A ball screw drives a gantry at up to 100 mm/s, and this part ties its nut to the saddle above. The nut has a 28 mm body, 40 mm long, behind a flange with flats 40 mm apart at top and bottom and six M5 screws on a 38 mm circle, none of them at top or bottom; measured from the screw's axis, the saddle's flat seat is 25 mm up, in a channel 66 mm wide, the bed is 25 mm down, and rail carriages leave 32 mm on each side. The motor pushes with 1,400 N continuously and 4,200 N at its peak, in both directions along the axis, and the production is 60 a year.

Thrust enters at the nut's flange and leaves through a face 25 mm higher, so the part is a solid block milled from 6061. The bore and the flange's seat are cut in one set-up, which keeps them square and the nut from tilting in its seat. To keep side load off the nut, the bore must also lie parallel to the travel and on the screw's axis: the top face is milled parallel to the bore; where it stands too low, shims at the saddle's seat or under the screw's supports make up the height, and where it stands too high, it is milled down to suit.

It is 52 mm wide, 40 mm long and 45 mm high. The length holds the nut's whole body. The width leaves 4.5 mm of metal outside the flange's threads and 6 mm to the carriages. The underside is level with the flange's flats, 5 mm above the bed.

Four M5 screws come down from the saddle, 20 mm either side of the axis, 19 and 33 mm behind the seat. There they miss the bore by over 7 mm and the flange's holes, which are 13.6 mm deep.

At the peak the lever gives 4,200 x 25 = 105,000 N mm. The most loaded screws take 105,000 x 21 / (2 x (21² + 7²)) = 2,250 N each, or 160 MPa.

The thrust itself is held by friction alone. Stainless screws A2-70, which the machine has elsewhere, clamp with about 4,500 N each, and at a friction of 0.15 four of them hold 4 x 4,500 x 0.15 = 2,700 N. That is enough for the continuous 1,400 N but 1,500 N short of the peak, at which the housing would slip under the saddle. These four are therefore steel screws of class 12.9, tightened to 7 N m: at about 8,000 N each they hold 4 x 8,000 x 0.15 = 4,800 N, and the face stays shut against the 2,250 N. The gantry's column later covers their heads, so they get threadlocker like the axis's other screws. Oil would spoil it: only the undersides of the heads are oiled, and the threads and the joint's faces are wiped clean.

The part in build123d (millimetres):

```python
"""Nut housing."""

import math
from collections import namedtuple
from build123d import *

RIGHT = (1, 0, 0)
BACK = (0, 1, 0)
FRONT = (0, -1, 0)
UP = (0, 0, 1)
DOWN = (0, 0, -1)
BED_Z = 235
GAS_PORT_D = 9.73
EDGE = 0.5
Rail = namedtuple("Rail", "length width height waist pitch count hole head sink top gap block_w block_l steel_l along across thread deep")
BallScrew = namedtuple("BallScrew", "d lead thread journal journal_l end end_l tail tail_l nut_d nut_l flange flange_t flats circle hole angles")
AXIS_X = 157
TRAVEL_RAIL = Rail(590, 20, 17.5, 14.6, 60, 10, 6, 9.5, 8.5, 30, 4.6, 44, 77.5, 50.5, 36, 32, 5, 6)  # profile rail 20, square blocks
TRAVEL_SCREW = BallScrew(16, 5, 510, 12, 36, 10, 15, 10, 11, 28, 40, 48, 10, 40, 38, 5.5, (0, 45, 135, 180, 225, 315))  # ball nut 16, screw end 12
SUPPORT_H = 25
SCREW_Z = BED_Z + SUPPORT_H
SADDLE, SADDLE_CHANNEL = (152, 185, 40), (66, 20)
SADDLE_Z = BED_Z + TRAVEL_RAIL.top
SADDLE_TOP = SADDLE_Z + SADDLE[2]
NUT_Y, NUT_HOUSING_W = 108, 52  # the nut's flange is seated at NUT_Y
PORT_D = 6.35
PITCH = {2.5: 0.45, 3: 0.5, 4: 0.7, 5: 0.8, 6: 1, 8: 1.25}
TAP_DRILL = {2.5: 2.05, 3: 2.5, 4: 3.3, 5: 4.2, 6: 5, 8: 6.8, PORT_D: 5.5, GAS_PORT_D: 8.8}
REAM_STOCK = 0.2
REAM_RUN_OUT = 0.6
PIN_LEAD_IN = 0.3
CAP = "Cap screw"
Bolts = namedtuple("Bolts", "kind m length way grip seats")


def grid(xs, ys, zs):
    xs, ys, zs = (v if isinstance(v, (list, tuple)) else [v] for v in (xs, ys, zs))
    return [(x, y, z) for x in xs for y in ys for z in zs]


def pair(middle, offset):
    return [middle - offset, middle + offset]


def ring(across, angles=(45, 135, 225, 315)):
    return [(across / 2 * math.cos(math.radians(a)), across / 2 * math.sin(math.radians(a))) for a in angles]


def ahead(point, way, distance):
    return tuple(p + w * distance for p, w in zip(point, way))


TRAVEL_NUT_BOLTS = Bolts(CAP, 5, 20, FRONT, TRAVEL_SCREW.flange_t, [(AXIS_X + u, NUT_Y + TRAVEL_SCREW.flange_t, SCREW_Z + v) for u, v in ring(TRAVEL_SCREW.circle, TRAVEL_SCREW.angles)])
NUT_HOUSING_BOLTS = Bolts(CAP, 5, 20, DOWN, 11, grid(pair(AXIS_X, 20), (NUT_Y - 33, NUT_Y - 19), SADDLE_TOP - 9))  # steel 12.9, threadlocker, 7 N m: their friction alone holds the thrust
NUT_AT = (AXIS_X, NUT_Y, SCREW_Z)
CUT = Mode.SUBTRACT
STANDING = (Align.CENTER, Align.CENTER, Align.MIN)
ORIGIN = (0, 0, 0)


def facing(point, way=UP, x_dir=None):
    """The place at point whose z runs along way."""
    return Plane(origin=point, z_dir=way, x_dir=x_dir or (BACK if abs(way[0]) > 0.001 and abs(way[1]) < 0.001 else RIGHT if abs(way[0]) < 0.001 else UP)).location


def local(points, origin):
    return [ahead(p, origin, -1) for p in points]


def span(size):
    return size if isinstance(size, (tuple, list)) else (-size / 2, size / 2)


def block(x, y, z, mode=Mode.ADD):
    """A box; each size is a pair of limits, or a length about the origin."""
    limits = [sorted(span(v)) for v in (x, y, z)]
    with Locations(tuple(a for a, _ in limits)):
        Box(*(b - a for a, b in limits), align=Align.MIN, mode=mode)


def rounds(points, way, d, length, mode=Mode.ADD):
    with Locations(*[facing(p, way) for p in points]):
        Cylinder(d / 2, length, align=STANDING, mode=mode)


def drill(points, way, d, depth):
    rounds(points, way, d, depth, CUT)


def tap(points, way, m, depth):
    """Tapped holes, with the core drilled two pitches deeper."""
    drill(points, way, m, depth)
    drill(points, way, TAP_DRILL[m], depth + 2 * PITCH[m])


def lead_in(points, way, d, size):
    with Locations(*[facing(p, way) for p in points]):
        Cone(d / 2 + size, d / 2, size, align=STANDING, mode=CUT)


def ream(points, way, d, depth):
    """Holes of H7 with a lead-in; the drill goes a little deeper than the reamer."""
    drill(points, way, d, depth)
    drill(points, way, d - REAM_STOCK, depth + REAM_RUN_OUT)
    lead_in(points, way, d, PIN_LEAD_IN if d < 10 else EDGE)


def thread_mouths(bolts, origin):
    return [ahead(p, bolts.way, bolts.grip) for p in local(bolts.seats, origin)]


def thread_depth(bolts):
    return math.ceil(bolts.length - bolts.grip + 1.5 * PITCH[bolts.m])


def tap_for(bolts, origin, depth=None):
    tap(thread_mouths(bolts, origin), bolts.way, bolts.m, depth or thread_depth(bolts))


with BuildPart() as housing:
    block(NUT_HOUSING_W, (-TRAVEL_SCREW.nut_l, 0), (-TRAVEL_SCREW.flats / 2, SADDLE_Z + SADDLE_CHANNEL[1] - SCREW_Z))  # the top is milled parallel to the bore and to suit the saddle; shims make up a gap
    ream([ORIGIN], FRONT, TRAVEL_SCREW.nut_d, TRAVEL_SCREW.nut_l)  # nut housing 16
    tap_for(TRAVEL_NUT_BOLTS, NUT_AT)
    tap_for(NUT_HOUSING_BOLTS, NUT_AT)

result = housing.part
```
